- Seals the lid of a patrol robot's camera turret against rain. Cameras and their wiring are below it.
- Datum: the turret's middle.
- Turret top: 98 mm square with 5 mm corners, bored 92 mm. In one corner a 20 mm cable bay, centred 32 mm out in both directions, opens into the bore.
- Lid: the same square, flat, with a 91.2 mm collar that dips into the bore.
- Four screws, 42 mm out in both directions. Round each the lid has a 6 mm boss that stops it 2 mm above the turret.
- The lid is printed and not perfectly flat.
- Sun, frost, and removal for service. 60 a year.

At the middle of each side only 3 mm of metal is left between bore and outside, too narrow for a groove and a cord. A flat foam frame uses all of that width.

The bosses fix the gap at 2 mm whatever the screws' torque, so thickness alone sets the squeeze. I take 3 mm foam: it gives up a third, enough to follow a printed lid that isn't quite flat, and the lid needs little force. It must be closed-cell EPDM: open-cell foam squeezed this little soaks up rain and lets it through, and EPDM stands sun and frost.

The outline copies the turret's square, and the 92 mm opening clears the lid's collar by 0.4 mm all round. Holes of 6.2 mm let the bosses through without pinching foam under them. The frame simply bridges the cable bay; outside the bay there is still 7 mm of metal to seal on. It is laser-cut from sheet, which needs no cutting die for 60 a year.

The part in build123d (millimetres):

```python
"""Cap gasket."""

from build123d import *

HIGH = (Align.CENTER, Align.CENTER, Align.MAX)
TURRET_W = 98
TURRET_CORNER = 5
CAP_BOLTS = 84
CAP_COLLAR = 6
HEAD_BORE = 92
GASKET_T = 3


def corners(length, width=None):
    return [(i * length / 2, j * (width or length) / 2) for i in (-1, 1) for j in (-1, 1)]


def holes(diameter, places, z, depth):
    """Holes that go down from height z at (x, y), or down from a Location."""
    with Locations(*(p * Pos(0, 0, z) if isinstance(p, Location) else (*p, z) for p in places)):
        Cylinder(diameter / 2, depth, align=HIGH, mode=Mode.SUBTRACT)


with BuildPart() as part:
    with BuildSketch():
        RectangleRounded(TURRET_W, TURRET_W, TURRET_CORNER)
        Circle(HEAD_BORE / 2, mode=Mode.SUBTRACT)
    extrude(amount=GASKET_T)
    holes(CAP_COLLAR + 0.2, corners(CAP_BOLTS), GASKET_T, GASKET_T)

result = part.part
```
